Dust and splashes must be kept out of the hollow foot of a robot arm from below, to IP54. With the stand face and the foot's axis as datum, the foot rests on four corner pads and leaves a relief 3 mm deep between them: a cross with arms 53 mm wide, joined by a 100 mm circle, ending at the foot's 151 mm round edge and at a front flat 56 mm from the axis. Four M3 threads for countersunk screws with 6.72 mm heads lie on a 90 mm circle at 45°. The closure carries no load, must never touch the stand, and is needed 500 times a year.

Only the pads may touch the stand, so the cover has to stay inside the 3 mm relief, sealant included. I use 2.5 mm 5052 sheet, which leaves 0.5 mm for the bed of sealant and the sheet's own tolerance.

That thickness also takes the screws. A countersink from 6.72 to 3.4 mm is 1.66 mm deep and leaves 0.84 mm of straight hole under the head, so nothing stands proud.

The outline follows the cross 0.5 mm inside its edge and stops 0.3 mm behind the front flat. A laser cuts it without a tool. The four holes are then drilled and countersunk, and the plate is tumbled and anodised black against damp.

CAD program (OpenSCAD, mm):

```openscad
// Bottom plate, bedded in sealant. z = 0 is its underside, which lies up to 0.5 above the stand face once fitted;
// +z points up into the foot, and the front flat is toward -y.

$fn = 192;

CLEAR_3 = 3.4;
SUNK_HEAD = 6.72;
FOOT_RADIUS = 75.5;
FOOT_FRONT = 56;
BOLT_ANGLES = [45, 135, 225, 315];
RELIEF_HALF = 26.5;
RELIEF_RADIUS = 50;
BOTTOM_PLATE = 2.5;
BOTTOM_SCREWS = 45;

// A hole with a 90 degree countersink that is head across at z = 0.
module sunk(d, head, depth) {
    rotate_extrude()
        polygon([
            [0, 1],
            [head / 2 + 1, 1],
            [d / 2, (d - head) / 2],
            [d / 2, -depth],
            [0, -depth]
        ]);
}

// The shape that the foot's four pads leave between them.
module cross_shape(half, radius) {
    square([2 * FOOT_RADIUS + 10, 2 * half], center = true);
    square([2 * half, 2 * FOOT_RADIUS + 10], center = true);
    circle(radius);
}

module bottom_outline() {
    intersection() {
        cross_shape(RELIEF_HALF - 0.5, RELIEF_RADIUS - 0.5);
        circle(FOOT_RADIUS - 0.5);
        translate([-100, 0.3 - FOOT_FRONT])
            square(200);
    }
}

difference() {
    linear_extrude(BOTTOM_PLATE)
        bottom_outline();
    for (a = BOLT_ANGLES)
        rotate(a)
            translate([BOTTOM_SCREWS, 0, 0])
                rotate([180, 0, 0])
                    sunk(CLEAR_3, SUNK_HEAD, BOTTOM_PLATE + 1);
}
```
